- One half of a hard case for a 5.8 kg, 44.4 V drone battery that is lifted in and out by hand.
- Datum: joint plane y = 0, x = 0 in the middle, z = 0 at the case's bottom.
- Cells: 138 wide, 94 deep, 170 high, from z = 30. Foam adds 9 mm at each side and 2.5 mm round the edges. A circuit module, 138 × 68 × 12, lies at z = 208. Flat conductors run down both sides.
- Power plug: 56 × 20, in the middle of the bottom.
- Bay grooves on both sides, centred on y = 0: 8.6 wide, lips at x = ±87, floors at ±93, mouths flared to 14.6.
- Foam seats, 18 × 28, push up 60 N each at x = ±71. Latches press down at z = 250, outside x = ±74.
- Depth: 58 mm at most from the joint.
- A gloved hand needs 100 × 36 mm clear.
- Keypad lead on one broad face and pressure vent on the other, 5 mm holes at z = 214.
- Flame-retardant, hosed down. 10,000 halves a year.

The case must guide, carry, seal and resist fire. PC-ABS V0 is tough and flame-retardant, and injection moulding puts every feature into one piece. I make both halves identical: each has two clearance holes on one side and two pilots on the other, so one mould serves and the halves screw together face to face on sealant.

Walls are 2.5 mm. Each half carries a 4 mm tongue at its sides; together they are 8 mm thick and run 0.3 mm free in the groove. The lower end tapers over 30 mm to find the mouth.

Fences hold the cells above and below, and five ribs at each side back the foam. The ribs stop 15 mm short of the joint, which leaves the conductors a 30 mm way down. Ribs also box in the lower corners, where the seats push.

The handle is moulded on, with a 110 × 40 mm opening sunk 20 mm into the top. Its bar is hollow, to keep the wall even.

CAD program (build123d, mm):

```python
"""Battery shell. One half of the case, lying on its rim; y is the height, with the case's bottom at y = 112, and z is the depth from the joint. Two of them close face to face on a bead of sealant."""

import math
from build123d import *

DRAFT = 1.5
CLEAR = {3: 3.4, 4: 4.5, 5: 5.5}
PILOT = {2.9: 2.3, 4.2: 3.3}  # for thread-forming screws
UP = (0, 0, 1)
LATCH_Z = 362
PACK_HALF, PACK_DEEP, PACK_Z, PACK_WALL = 86, 52, (112, LATCH_Z), 2.5
PACK_TONGUE, TONGUE_TAPER = (6.5, 4), 30  # with the rails' flare it finds its groove from 6 mm off
HANDLE_GAP, PACK_WELL, HANDLE_BAR = (110, 40), 20, (13, 18)  # the opening for a gloved hand, how far it is sunk, the bar's section
CELL_SIZE, CELL_COUNT, CELL_Z = (11.5, 94, 170), 12, 142
CELL_PAD, CELL_LINER = (12, 9), (3.5, 2.5)  # foam, free and fitted: at the stack's ends, where it lets the cells swell 8%, and round their edges
FENCE_HIGH, LEAD_WAY, PACK_RIBS = 10, 15, 5  # the busbars run between the two shells' ribs
PACK_SCREWS = [(68, 126), (68, 346)]
PLUG_SIZE = (56, 20)
KEYPAD_Z = 326
KEYPAD_HOLE = 5
CUT = Mode.SUBTRACT


def lean(depth, angle=DRAFT):
    return abs(depth) * math.tan(math.radians(angle))


def across_x(half):
    """An outline from its half at x > 0."""
    return [*half, *((-x, y) for x, y in reversed(half) if x)]


def oblong(x0, x1, y0, y1, corner=0):
    if not corner:
        return [(x0, y0), (x1, y0), (x1, y1), (x0, y1)]
    c = corner
    return [(x0 + c, y0), (x1 - c, y0), (x1, y0 + c), (x1, y1 - c), (x1 - c, y1), (x0 + c, y1), (x0, y1 - c), (x0, y0 + c)]


def inset(points, by):
    """The outline with its edges moved inward, by one distance or by one for each edge."""
    edges = list(zip(points, [*points[1:], points[0]]))
    way = math.copysign(1, sum(a[0] * b[1] - a[1] * b[0] for a, b in edges))
    lines = []
    for (a, b), d in zip(edges, by if isinstance(by, list) else [by] * len(edges)):
        nx, ny = (way * v / math.dist(a, b) for v in (a[1] - b[1], b[0] - a[0]))
        lines.append((nx, ny, nx * a[0] + ny * a[1] + d))
    return [((c * q - b * r) / (a * q - b * p), (a * r - c * p) / (a * q - b * p)) for (a, b, c), (p, q, r) in zip([lines[-1], *lines], lines)]


def rim(points, z, on=Plane.XY, radius=0):
    """A closed outline at height z of a plane, its corners rounded to radius."""
    wire = Wire.make_polygon([(x, y, 0) for x, y in points])
    if radius:
        wire = Face(wire).fillet_2d(radius, wire.vertices()).outer_wire()
    return wire.moved(on.location * Pos(0, 0, z))


def stack(*levels, on=Plane.XY):
    """A faceted solid through (height, outline) or (height, outline, corner radius) levels."""
    return Solid.make_loft([rim(level[1], level[0], on, *level[2:]) for level in levels], ruled=True)


def prism(points, z0, z1, draft=0, radius=0, on=Plane.XY):
    """An outline extruded from z0 to z1; with draft it narrows on the way."""
    start = Face(rim(points, z0, on, radius))
    if not draft:
        return Solid.extrude(start, on.z_dir * (z1 - z0))
    if not radius:
        return stack((z0, points), (z1, inset(points, lean(z1 - z0, draft))), on=on)
    return extrude(start, abs(z1 - z0), on.z_dir * (z1 - z0), taper=draft, mode=Mode.PRIVATE).solid()


def turned(profile, on=Plane.XY):
    """A (radius, z) profile revolved about the plane's normal."""
    return Solid.revolve(Face(Wire.make_polygon([(r, 0, z) for r, z in profile])), 360, Axis.Z).moved(on.location)


def pins(places, d, z0, z1, draft=0, on=Plane.XY):
    """Round bosses or holes from z0 to z1, d across at z0; with draft they narrow on the way."""
    tip = d / 2 - math.copysign(lean(z1 - z0, draft), draft)
    return [turned([(0, z0), (d / 2, z0), (tip, z1), (0, z1)]).moved(on.location * Pos(x, y)) for x, y in places]


STACK_HALF = CELL_COUNT * CELL_SIZE[0] / 2


def pack_wells(grown=0):
    return pins(PACK_SCREWS, 8.6 + 2 * grown, 3 - grown, PACK_DEEP + 1, -0.6)


def pack_notch():
    return prism(oblong(-PLUG_SIZE[0] / 2, PLUG_SIZE[0] / 2, PACK_Z[0] - 2, PACK_Z[0] + PACK_WALL + 1), 0, PLUG_SIZE[1] / 2, 1)


PACK_EDGE = across_x([(PACK_HALF, PACK_Z[0]), (PACK_HALF, PACK_Z[1]), (HANDLE_GAP[0] / 2, PACK_Z[1]), (HANDLE_GAP[0] / 2, PACK_Z[1] - PACK_WELL)])


def pack_body(wall):
    """The outside of one half of the case, or with a wall the room in it."""
    with BuildSketch(mode=Mode.PRIVATE) as edge:
        add(Face(rim(PACK_EDGE, 0, radius=8)))
        offset(amount=-wall)
    return extrude(edge.sketch, PACK_DEEP - wall, UP, taper=1, mode=Mode.PRIVATE)


def pack_handle():
    (wide, high), (bar, thick) = HANDLE_GAP, HANDLE_BAR
    half, under = wide / 2, PACK_Z[1] - PACK_WELL + high
    arch = across_x([(half + bar, PACK_Z[1] - 9), (half + bar, under + 3), (half + 3, under + bar)]) + across_x([(half + 0.3, PACK_Z[1] - 9), (half + 0.3, under - 5), (half - 5, under)])[::-1]
    with BuildPart() as handle:
        add(stack((0, arch), (thick / 2 - 2.5, inset(arch, 0.2)), (thick / 2, inset(arch, 2.2))))
        add(prism(inset(arch, [12 if a[1] == b[1] < under else PACK_WALL for a, b in zip(arch, [*arch[1:], arch[0]])]), 0, thick / 2 - PACK_WALL, 6), mode=CUT)
    return handle.part


(reach, thick), (z0, z1), ends, liner = PACK_TONGUE, PACK_Z, STACK_HALF + CELL_PAD[1], CELL_LINER[1]
floor, pilots, side = PACK_DEEP - PACK_WALL, [(-x, y) for x, y in PACK_SCREWS], PACK_HALF - PACK_WALL + 0.5
boss_x, boss_y = PACK_SCREWS[0]
with BuildPart() as room:
    add(pack_body(PACK_WALL))
    for y in (CELL_Z - liner - 1, CELL_Z + CELL_SIZE[2] + liner + 1):  # fences under and over the cells
        add(prism(oblong(-side, side, y - 1, y + 1), floor, floor - FENCE_HIGH - liner, 0.6), mode=CUT)
    for s in (1, -1):
        for k in range(PACK_RIBS):  # they back the foam at the stack's ends
            y = CELL_Z + (k + 0.5) * CELL_SIZE[2] / PACK_RIBS
            add(prism(oblong(s * ends, s * (side + 0.5), y - 1, y + 1), floor, LEAD_WAY, 0.6), mode=CUT)
        for edge in (oblong(s * (boss_x - 1.1), s * (boss_x + 1.1), z0 + 1, boss_y), oblong(s * boss_x, s * (side + 0.5), boss_y - 1.1, boss_y + 1.1)):  # they box the corner that stands on a seat
            add(prism(edge, floor, 0, 0.6), mode=CUT)
    add(pins(PACK_SCREWS, 12.6, 0, floor, -0.6) + pins(pilots, 8, 0, floor, -0.5), mode=CUT)
with BuildPart() as shell:
    add(pack_body(0))
    rows = (z0 + 9, 2, 0.8), (z0 + 9 + TONGUE_TAPER, reach, thick), (z1 - 9.2, reach, thick), (z1 - 9, reach, 0.8)
    tongue = stack(*((y, [(side, 0), (PACK_HALF + out, 0), (PACK_HALF + out - 0.1, high), (side, high)]) for y, out, high in rows),
                   on=Plane(origin=(0, 0, 0), x_dir=(-1, 0, 0), z_dir=(0, 1, 0)))
    add([tongue, tongue.mirror(Plane.YZ)])
    add(pack_handle())
    add(room.part, mode=CUT)
    add(pack_wells() + pins(PACK_SCREWS, CLEAR[4], 0, 3) + pins(pilots, PILOT[4.2], 0, 16, 0.5), mode=CUT)
    add(pins(pilots, 4.4, 19, PACK_DEEP, -0.6) + pins([(0, KEYPAD_Z)], KEYPAD_HOLE, floor, PACK_DEEP), mode=CUT)
    add(pack_notch(), mode=CUT)

result = shell.part
```
